- Closes the battery bay at the rear of an indoor mobile robot, holds the battery in, and carries the charging contacts.
- Datum: x from the centreline, z from the ground.
- Behind it is a steel frame with M5 threads at (±106, 48) and (±106, 108), round an opening 184 mm wide.
- Room: x ±125, z 26 to 125.
- Contact block: 140 × 54 mm, centred at z 85 on the outer face, with M4 screws at x ±63. Six contact screws with nuts and cable lugs stick out of its back at x ±45, z 70, 85 and 100.
- The battery, 10.5 kg, bears on the inner face through two foam pads, 40 × 25 mm, centred at (±30, 50). It pushes with about 55 N when the empty robot brakes in reverse.
- Opened by the owner's staff for each battery change.
- 300 a year.

The forces are small, so the door is a flat plate: 236 × 91 mm of 3.04 mm S235, laser-cut and powder-coated. It fits the room given and laps the frame's opening by 26 mm on each side, where four plain 5.5 mm holes meet the threads.

The contact block's screws, nuts and lugs need a way through. One window of 110 × 44 mm clears all three rows, and the block covers it with 15 mm to spare at each end and 5 mm above and below. Two M4 threads in the plate hold the block, so its screws go in from outside.

The window starts at z 63. The foam pads end at 62.5, so they bear on solid plate.

Four screws are all that staff undo to reach the battery.

The model, in FreeCAD:

```python
"""Battery door. Carries the contact block, and presses the battery home through two foam pads.

Drawn flat: x from the centreline, y up from the ground, z outward from the inner face.
"""

import FreeCAD as App
import Part
from FreeCAD import Vector

WALL_T = 3.04
CLEAR = {3: 3.4, 4: 4.5, 5: 5.5, 6: 6.6, 8: 9}
SIDES = (1, -1)


def both(*points):
    """Each point on the left and on the right."""
    return [(side * x, y) for x, y in points for side in (SIDES if x else (1,))]


def grid(dx, dy, x=0, y=0):
    """The corners of a dx by dy pattern about (x, y)."""
    return [(x + i * dx / 2, y + j * dy / 2) for i in (SIDES if dx else (0,)) for j in (SIDES if dy else (0,))]


DOCK_Z = 85
DOOR_HALF = 118
DOOR_Z = (32, 123)
DOOR_SCREWS = both((106, 48), (106, 108))
DOCK_FIXINGS = grid(126, 0)
STRIP = (110, 10, 3.04)


def shifted(at, points):
    return [(at[0] + x, at[1] + y) for x, y in points]


def patch(x0, y0, x1, y1, radius):
    """A rectangle between two corners, rounded."""
    centres = [
        (x1 - radius, y1 - radius),
        (x0 + radius, y1 - radius),
        (x0 + radius, y0 + radius),
        (x1 - radius, y0 + radius),
    ]
    arcs = [
        Part.makeCircle(radius, Vector(x, y, 0), Vector(0, 0, 1), 90 * i, 90 * (i + 1))
        for i, (x, y) in enumerate(centres)
    ]
    edges = []
    for i, arc in enumerate(arcs):
        following = arcs[(i + 1) % 4]
        edges += [arc, Part.makeLine(arc.Vertexes[-1].Point, following.Vertexes[0].Point)]
    return Part.Face(Part.Wire(edges))


def holes(points, diameter):
    return [Part.makeCylinder(diameter / 2, WALL_T + 2, Vector(x, y, -1)) for x, y in points]


door = patch(-DOOR_HALF, DOOR_Z[0], DOOR_HALF, DOOR_Z[1], 6).extrude(Vector(0, 0, WALL_T))

window = patch(-STRIP[0] / 2, DOCK_Z - 44 / 2, STRIP[0] / 2, DOCK_Z + 44 / 2, 4)
window.translate(Vector(0, 0, -1))
door = door.cut(window.extrude(Vector(0, 0, WALL_T + 2)))

door = door.cut(holes(shifted((0, DOCK_Z), DOCK_FIXINGS), 4))
door = door.cut(holes(DOOR_SCREWS, CLEAR[5]))

result = door
Part.show(result)
```
